This is the small roller that drink cans run on. Every rack holds 540 of them, which makes 27 million a year, so it has to be as simple as possible.

It drops from above into an ABS cage. The cage has pockets 1.8 mm wide at 5.8 mm pitch, with their bottoms 9 mm above the shelf, in two walls that stand 14.5 mm apart inside and 17.2 mm outside. Around the cage is a channel 17.6 mm wide. Its two lips, 15.2 mm apart, have their underside at 10.8 mm and their top at 12 mm above the shelf. The lips must keep the roller from falling out, and cans must touch only rollers, never the lips.

A row of cans weighs 19 N and should need little more than 1 N to move, in the cold and without grease.

At 27 million a year the roller is one piece: a plain barrel with a pin at each end, moulded in acetal, which runs dry on ABS.

Low drag wants a thin pin under a large barrel. The barrel is 5.4 mm across, which leaves 0.4 mm between neighbours at 5.8 mm pitch. With 1.6 mm pins and friction of 0.2, a row needs 19 × 0.2 × 1.6 / 5.4 = 1.1 N.

The pins rest on the pocket bottoms, so the axis lies at 9.8 mm and the tread's top at 12.5 mm, 0.5 mm above the lips.

The barrel is 14 mm long and passes between the lips. The pins add 1.3 mm at each end, 16.6 mm in all, so they reach 0.7 mm under each lip and can't lift out. They end 0.5 mm short of the channel's walls, which leaves room for the gate's vestige on a pin's end. The mould parts through the axis.

The part in CadQuery (millimetres):

```python
"""Roller, along x. Its middle is the origin, 9.8 mm above the shelf."""

import cadquery as cq

ROLLER_D = 5.4
ROLLER_L = 14
PIN_D = 1.6
PIN_L = 1.3

roller = (
    cq.Workplane("YZ")
    .circle(ROLLER_D / 2)
    .extrude(ROLLER_L / 2, both=True)
    .circle(PIN_D / 2)
    .extrude(ROLLER_L / 2 + PIN_L, both=True)
)

result = roller
```
